At the top of each leg, a fork takes the cross pin of the upper joint and turns freely on the end of the piston rod. Distances are from the pin's axis, downwards, mm.

In the fork swings a stud with a 20 radius ball end, 29.8 wide over its washers. The pin is 12, and 53.8 long under its head. Head and end cap are 13.7 × 3 and may not stand out.

The rod's end carries two thrust bearings, 15 × 28 × 5.75, with their outer faces at 47.75 and 72.75. Between them is a 15 mm plain bush. A seal for a 22 mm shaft sits at 43 to 47. An M15 × 1 nut, 8.6 thick, closes the lower end.

The load is 3.6 kN, or 20 kN in an end-stop blow, push or pull. Six studs enter six forks together as the platform is lowered. 240 a year.

Fork and stem are one piece of 42CrMo4, since a screwed-in stem would add a joint in the load path. It starts as bright flat bar. The stem is turned and ground; slot, cheeks and eye are milled.

The slot is 30.2 wide, so the stud has 0.4 of end play, and reaches 24 below the pin, 4 clear of the ball end. Bevels of 3.5 mm at 30° open its mouth to 34.2, because six studs never arrive quite in line.

At 64 wide, with recesses 14 × 5 in both cheeks, the seats for head and cap lie 54 apart. That is 0.2 more than the pin, so its screw clamps it.

Under the slot 18 mm of metal remain. A 20 kN blow bends them with at most 210 N m / 2,160 mm³ = 97 MPa. A pull runs down the 15 mm stem to the nut. At the 13.4 mm thread relief it gives 142 MPa. A 22 mm collar takes the push and carries the seal.

CAD program (FreeCAD, mm):

```python
"""Rod fork. The origin is on the pin's axis and z points up, so distances below the pin are negative.

ROD_TOP_Z, GLAND_Z, SPIN_Z and COLLAR_Z are heights above the leg's lower pin, which lies LEG_L below the origin.
"""

import math
import FreeCAD as App
import Part
from FreeCAD import Vector

LEAD_IN = 0.5
LEG_L = 811  # between the pins, retracted
LOCK_PITCH = 1
RELIEF_W = 2
FORK_W, FORK_SLOT = 64, 30.2
FORK_T, FORK_FLOOR, FORK_BASE = 40, 24, 42
PIN_D, PIN_HOLE_D, PIN_SINK = 12, 14, 5
SLOT_LEAD_H, SLOT_LEAD_ANGLE = 3.5, 30  # leads the stud and its washers in between the cheeks
ROD_TOP_Z = 754
GLAND_THREAD_L = 10
SPIN_BORE = 15
SPIN_W = 5.75
STEM_D = 22
STEM_FIT = 0.03
STEM_NUT_T = 8.6
STEM_BUSH_L = 12
GLAND_Z = ROD_TOP_Z - GLAND_THREAD_L
GLAND_WEB = STEM_BUSH_L + 1.5
SPIN_Z, COLLAR_Z = GLAND_Z - SPIN_W, GLAND_Z + GLAND_WEB + SPIN_W


def outline(corners):
    """Points round a half section whose corners are (diameter, z) or (diameter, z, chamfer)."""
    points = [Vector(corner[0] / 2, 0, corner[1]) for corner in corners]
    result = []
    for k, corner in enumerate(corners):
        if len(corner) == 2:
            result.append(points[k])
        else:
            for step in (-1, 1):
                direction = points[(k + step) % len(points)] - points[k]
                direction.normalize()
                result.append(points[k] + direction * corner[2])
    return result


def polygon_face(points):
    return Part.Face(Part.makePolygon(points + points[:1]))


def half_section(corners):
    return polygon_face(outline(corners))


def pin_holes():
    """The reamed eye through both cheeks of a fork, sunk at each end for the pin's head and cap."""
    eye = Part.makeCylinder(PIN_D / 2, FORK_W, Vector(-FORK_W / 2, 0, 0), Vector(1, 0, 0))
    sinks = [Part.makeCylinder(PIN_HOLE_D / 2, PIN_SINK, Vector(side * FORK_W / 2, 0, 0), Vector(-side, 0, 0)) for side in (1, -1)]
    return eye.multiFuse(sinks)


def slot_lead_in(crown):
    """Bevels the inner edge of both cheeks at a fork's crown, which lies at this z."""
    foot, flare = crown - math.copysign(SLOT_LEAD_H, crown), SLOT_LEAD_H * math.tan(math.radians(SLOT_LEAD_ANGLE))
    y = -abs(crown)
    profile = polygon_face([Vector(FORK_SLOT / 2, y, foot), Vector(FORK_SLOT / 2 + flare, y, crown),
                            Vector(-FORK_SLOT / 2 - flare, y, crown), Vector(-FORK_SLOT / 2, y, foot)])
    return profile.extrude(Vector(0, 2 * abs(crown), 0))


def relief(size, pitch):
    return round(size - 1.6 * pitch, 1)


def locked_journal(size, end, nut_face, shoulder, fit=0):
    """A journal with its fine thread at the lower end, and the relief that the lock nut's face lies over."""
    groove = relief(size, LOCK_PITCH)
    return [(size, end, 0.8), (size, nut_face - RELIEF_W / 2), (groove, nut_face - RELIEF_W / 2), (groove, nut_face + RELIEF_W / 2),
            (size - fit, nut_face + RELIEF_W / 2, 0.3), (size - fit, shoulder)]


STEM_END = SPIN_Z - STEM_NUT_T - 1 - LEG_L
STEM = [(0, STEM_END), *locked_journal(SPIN_BORE, STEM_END, SPIN_Z - LEG_L, COLLAR_Z - LEG_L, STEM_FIT), (STEM_D, COLLAR_Z - LEG_L, LEAD_IN),
        (STEM_D, -FORK_BASE), (0, -FORK_BASE)]

x, r = -FORK_W / 2, FORK_T / 2
crown_arc = Part.Arc(Vector(x, r, 0), Vector(x, 0, r), Vector(x, -r, 0)).toShape()
sides = Part.makePolygon([Vector(x, -r, 0), Vector(x, -r, -FORK_BASE), Vector(x, r, -FORK_BASE), Vector(x, r, 0)])
part = Part.Face(Part.Wire([crown_arc] + sides.Edges)).extrude(Vector(FORK_W, 0, 0))
part = part.cut(Part.makeBox(FORK_SLOT, FORK_T, 2 * FORK_FLOOR, Vector(-FORK_SLOT / 2, -FORK_T / 2, -FORK_FLOOR)))
part = part.cut(slot_lead_in(FORK_T / 2))
part = part.cut(pin_holes())
stem = half_section(STEM).revolve(Vector(0, 0, 0), Vector(0, 0, 1), 360)

result = part.fuse(stem).removeSplitter()
Part.show(result)
```
